A 24 kg benchtop measuring rig needs the upper layer of its two-layer base, which carries a steel plate of 350 × 160 mm held by four 5 mm screws at (±166, ±70) mm from the plate's centre; an 18 mm layer lies beneath, with a well of 304 × 100 mm and an 18 mm wide cable slot at y = −5 right through it, located by two 8 mm dowels at (−174, 40) and (174, −40). Under the plate hang a 36 mm motor at (−113, −7), 37 mm deep, with four 10 mm bolt heads, sunk into the plate, on a 90 mm circle round it, at 45 degrees to the edges, that need a key; a circuit board of 110 × 90 mm centred at (−18, 0); and a cable gland that ends at x = 136, whose 11 mm cable leaves to the right at y = −5, 19 mm below the plate, and must go in from below with its gland on. The rig stands indoors on a bench space of 600 × 250 mm, and one is needed a year.

The layer must support the plate's rim and leave its middle open. Plywood, routed and varnished, does this in one piece without tooling.

The well is 304 × 100 mm, right through. It clears the outermost bolt heads, which reach x = −150 and y = −44, and leaves the plate a bearing of 30 mm along the sides and 23 mm at the ends. Its corners have a 15 mm radius, which suits a stout router cutter.

The outline of 382 × 186 mm shows 16 mm beyond the plate at the ends and 13 mm at the sides. The upper edge is rounded by 2 mm.

At 25 mm thick, there is room for a cable slot 18 mm wide and 15 mm high, open below, with 10 mm of wood left above it. The cable is laid in from underneath, so its gland never has to pass through a hole.

The screw pilots are 3.5 mm and go through. The dowel holes stop at 13 mm, so nothing shows on top.

The part in CadQuery (millimetres):

```python
"""Plinth top. x and y are measured from the plate's centre; z = 0 is the underside, and the plate lies on z = 25."""

import cadquery as cq

PLINTH_L, PLINTH_W, PLINTH_R, PLINTH_EDGE = 382, 186, 3, 2
PLINTH_UPPER = 25
WELL_L, WELL_W, WELL_R = 304, 100, 15  # for the wiring and the key of the bolts round the motor
PLINTH_DOWELS = [(-174, 40), (174, -40)]
PLINTH_DOWEL_D = 8
PLINTH_DOWEL_IN = 13
TRUNK_Y = -5
TRUNK_WAY_W, TRUNK_WAY_H = 18, 15  # open below, so that the cable is laid in with its gland on
PLATE_SCREWS = [(x, y) for x in (-166, 166) for y in (-70, 70)]

underside = cq.Workplane("XY")

well = underside.rect(WELL_L, WELL_W).extrude(PLINTH_UPPER).edges("|Z").fillet(WELL_R)

trunk_way = (
    underside.center((WELL_L + PLINTH_L) / 4, TRUNK_Y)
    .rect(PLINTH_L / 2, TRUNK_WAY_W)
    .extrude(TRUNK_WAY_H)
)

# Pilots of the plate screws
pilots = underside.pushPoints(PLATE_SCREWS).circle(3.5 / 2).extrude(PLINTH_UPPER)

# Dowel holes
dowel_holes = underside.pushPoints(PLINTH_DOWELS).circle(PLINTH_DOWEL_D / 2).extrude(PLINTH_DOWEL_IN)

result = (
    cq.Workplane("XY")
    .rect(PLINTH_L, PLINTH_W)
    .extrude(PLINTH_UPPER)
    .edges("|Z")
    .fillet(PLINTH_R)
    .faces(">Z")
    .edges()
    .fillet(PLINTH_EDGE)
    .cut(well)
    .cut(trunk_way)
    .cut(pilots)
    .cut(dowel_holes)
)
```
